Two slide modules need a front support across the base. Take the support's centre line as y = 0, the base's middle as x = 0, and the ledges it rests on as z = 0, all in mm.

- The base sides are 640 apart inside. Their ledges have M5 threads at x ±312, y ±7.5.
- The modules stand at z 20. Their M4 screws come from above at x ±130.5 and ±169.5, y 0, and reach 7 deep.
- The control nose lies against the front at y −15, with M5 threads at x 0 and ±250, z 10. It is a hollow section of 60 × 115, and it needs holding.
- Belt parts hang down from y 23 backward.
- Deck covers 3 thick slide in from behind at z 20, beside and between the modules. The outer ones pass over the ledge screws.

Each module presses with up to 115 N at x ±150. Sag should stay near 0.05. Dry, enclosed. We build 150 a year.

A bar of 30 × 20 mm fills the height and reaches the nose. Sawn from 6061 flat bar to 639 mm, it drops between the sides with 1 mm to spare.

Alone it would be too soft. Two loads of 115 N, 162 mm from supports 624 mm apart, bend it 0.6 mm. So I use the nose. Three 5.5 mm holes run through the width at x 0 and ±250, and M5 screws from behind pull the nose tight against the front face. The nose hangs on this bar and, lower down, on the front lip of the 2 mm sheet tray. I leave the lip's help out, so the nose can't carry the bar, only keep its three screw points in line. Between those screws the bar bends about 0.024 mm under 115 N. Over the 62 mm from each ledge screw to the outer nose screw it bends too, and lets both down by about 0.038 mm. Together that is about 0.06 mm, plus the nose's own small share: slightly over 0.05, but still near it. This takes the bar's ends as free to tilt; the ledge screws clamp them, which lowers the sag.

The M5 screws into the ledges sit in counterbores 6 mm deep, so their heads lie below the deck covers. The M4 threads are blind, 10 mm deep. Top holes are milled and side holes drilled in a jig, and the bar is anodised.

The part in OpenSCAD (millimetres):

```openscad
// Cross member.

$fn = 96;

BASE_W = 700;
SIDE_W = 30;
LEDGE_W = 16;
LEDGE_X = BASE_W / 2 - SIDE_W - LEDGE_W / 2;
MEMBER_W = 30;
MEMBER_H = 20;
MEMBER_SCREWS = 15;
NOSE_SCREW_X = [-250, 0, 250];
MOUNT_PITCH = 39;
Y_X = 150;
PITCH = 0.7;       // M4
CLEAR = 5.5;       // M5
COUNTERBORE = 10;  // M5
eps = 0.01;

function pair(spacing, middle = 0) = [middle - spacing / 2, middle + spacing / 2];

// The four corners of a hole pattern.
module grid(dx, dy) {
    for (x = pair(dx), y = pair(dy))
        translate([x, y, 0]) children();
}

// A hole going down from the origin.
module drilled(d, depth) {
    translate([0, 0, -depth]) cylinder(d = d, h = depth + eps);
}

// A blind thread at its major diameter, drilled three pitches further.
module tapped(d, depth, pitch) {
    drilled(d, depth);
    drilled(d - pitch, depth + 3 * pitch);
}

module counterbored(depth, sunk) {
    drilled(CLEAR, depth + eps);
    drilled(COUNTERBORE, sunk);
}

Y_MOUNT_X = [for (middle = [-Y_X, Y_X]) for (x = pair(MOUNT_PITCH, middle)) x];

module member_bar() {
    difference() {
        translate([0, 0, MEMBER_H / 2])
            cube([BASE_W - 2 * SIDE_W - 1, MEMBER_W, MEMBER_H], center = true);
        translate([0, 0, MEMBER_H])
            grid(2 * LEDGE_X, MEMBER_SCREWS) counterbored(MEMBER_H, 6);
        for (x = Y_MOUNT_X)
            translate([x, 0, MEMBER_H]) tapped(4, 10, PITCH);
    }
}

difference() {
    member_bar();
    for (x = NOSE_SCREW_X)
        translate([x, MEMBER_W / 2, MEMBER_H / 2])
            rotate([-90, 0, 0]) drilled(CLEAR, MEMBER_W + eps);
}
```
